An air receiver needs threaded connections for its check valve, outlet, drain and pressure switch. One design must serve all four. Datum: the outer surface of the receiver's wall, on the connection's axis.

- Wall: 3 mm mild steel with a 20.5 mm hole. Two of the places are on a cylinder 168 mm in diameter, two on flats 40 mm across.
- Fittings: G1/2 male, screwed in 12 mm. Three seat on your part's end face, with hexagons 24 to 30 mm across flats; the outlet's is a plain pipe nipple.
- The bottom one is the drain, so nothing may stand up inside the vessel.

Pressure is at most 0.9 MPa, with a water test at 1.2 MPa. Fittings are tightened with a spanner, and one carries a 0.55 kg switch. Damp air inside. Four per receiver makes 1600 a year.

The wall is too thin to thread, so a turned boss is welded on. S235 bar suits the weld, and 32 mm diameter leaves 5.5 mm of steel around the G1/2 thread and fits the 40 mm flats.

A 20 mm spigot drops into the hole and centres the boss for welding. It is 3 mm long, as thick as the wall, so it ends flush and lets the drain empty. On the 168 mm cylinder the shoulder's sides stand off by 1.5 mm, which the fillet weld fills.

The thread is 15 mm deep for a 12 mm fitting, so a fitting with a shoulder seats on the face before it runs out of thread. The tap drill goes 18.6 mm down. With a height of 24 mm, 5.4 mm of solid boss remains below it, pierced by a 12 mm bore for the air. Two lathe set-ups finish the piece.

The model, in CadQuery:

```python
"""Tank socket."""

import cadquery as cq

G12 = (20.955, 1.814, 19.1)
TANK_T = 3
SOCKET_D = 32
SOCKET_H = 24
SOCKET_SPIGOT = 20
SOCKET_SPIGOT_L = TANK_T
SOCKET_BORE = 12


def tapped(body, thread, depth):
    """A thread that goes down from the top face, and its tap drill two pitches deeper."""
    return (
        body.faces(">Z").workplane().hole(thread[0], depth)
        .faces(">Z").workplane().hole(thread[2], depth + 2 * thread[1])
    )


body = (
    cq.Workplane("XY")
    .circle(SOCKET_D / 2).extrude(SOCKET_H)
    .faces("<Z").workplane().circle(SOCKET_SPIGOT / 2).extrude(SOCKET_SPIGOT_L)
    .faces(">Z").workplane().hole(SOCKET_BORE)
)

result = tapped(body, G12, 15)
```
